Hose water must stay out of a robot mower's battery bay, which opens downwards and is shut by a screwed hatch. The seal between them is the part to design. From the bay's centre, the opening is 69 x 168 mm with 4 mm corners, and a lip about 3 mm wide round it presses on the seal. A rim on the hatch, 68.2 x 167.2 mm, stands inside the opening. Eight screw bosses on the hatch keep a gap of 3.2 mm between lip and hatch; the nearest come to 39.2 mm from the centre across and 88.7 mm along. Both mouldings may warp the gap by 0.5 mm either way. The hatch is opened for service, and we need 2,000 seals a year.

With a gap that varies from 2.7 to 3.7 mm, a thin rubber cord would be loose in one place and crushed in another. A 5 mm closed-cell EPDM sponge stays squeezed by 26 to 46% over that range.

It is also soft. At about 0.3 N per mm, the 475 mm seam pushes back with 142 N, or 18 N for each of the eight screws, so the hatch hardly bows between them.

The ring is 5 mm wide. Its inside fits round the hatch's rim, which holds it in place while the hatch is off. Its outside runs up to the screw bosses, so the 3 mm lip lands on sponge all the way round.

A flat ring of constant thickness is cut from sheet on a steel-rule die, the cheapest tool that gives this shape, with no joint in the seal.

The model, in CadQuery:

```python
"""Hatch gasket. It lies round the hatch's rim. The bay's centre is at x = 72.5, y = 0, and the ring's underside at z = 0."""

import cadquery as cq


def oblong(x0, x1, y0, y1, r, inset, height):
    """A round-cornered block on z = 0, its sides moved inward by inset."""
    return (
        cq.Workplane("XY")
        .center((x0 + x1) / 2, (y0 + y1) / 2)
        .rect(x1 - x0 - 2 * inset, y1 - y0 - 2 * inset)
        .extrude(height)
        .edges("|Z")
        .fillet(r - inset)
    )


SPONGE = 5
BAY_PLAN = (38, 107, -84, 84, 4)

gasket = oblong(*BAY_PLAN, -4.7, SPONGE).cut(oblong(*BAY_PLAN, 0.3, SPONGE))

result = gasket
```
